Two rotary lip seals sit in the lower end of a stirrer's bearing housing, above the liquid in a culture vessel. Something must keep them from being dragged out downward when the shaft is drawn through; allow 20 N.

The housing's end is 28 mm across, chamfered to 27 at the face. The seals fill a 16 mm recess in it, chamfered to 16.6 mm at the mouth. The shaft is 8 mm and turns at up to 1,250 rpm. Three M2.5 threads stand on an 11 mm radius, 120 degrees apart. The whole housing is screwed down through an M30 x 1 port, so whatever is fixed to it has to pass the port's thread, 28.9 mm inside.

The part meets splashes of culture and steam at 121 °C, and is washed by hand. One per vessel, 300 a year.

A flat ring does the job. It is laser-cut from 2 mm 316L, which stands steam and salty culture, and polished so that it washes clean.

The outside is 28 mm, flush with the housing, and passes the 28.9 mm thread with about 0.45 mm all round. The 10 mm hole clears the shaft by 1 mm on every side, yet the ring still reaches 3 mm under the seals' outer edge.

Three 2.8 mm holes on the 11 mm radius take the M2.5 screws. They leave 1.6 mm of metal to the rim and 1.3 mm to the recess's chamfered mouth. The 20 N drag is about 7 N a screw, which neither screws nor plate notice.

The model, in build123d:

```python
"""Lower cover."""

from math import cos, radians, sin
from build123d import *

COVER_T = 2
SEAL_SCREWS = [(11, a) for a in (0, 120, 240)]
CUT = Mode.SUBTRACT


def polar(r, angle):
    return r * cos(radians(angle)), r * sin(radians(angle))


def rod(d, z0, z1, at=((0, 0),), mode=Mode.ADD):
    with Locations(*[(x, y, (z0 + z1) / 2) for x, y in at]):
        Cylinder(d / 2, abs(z1 - z0), mode=mode)


with BuildPart() as cover:
    rod(28, -COVER_T, 0)
    rod(10, -COVER_T, 0, mode=CUT)
    rod(2.8, -COVER_T, 0, [polar(*p) for p in SEAL_SCREWS], CUT)

result = cover.part
```
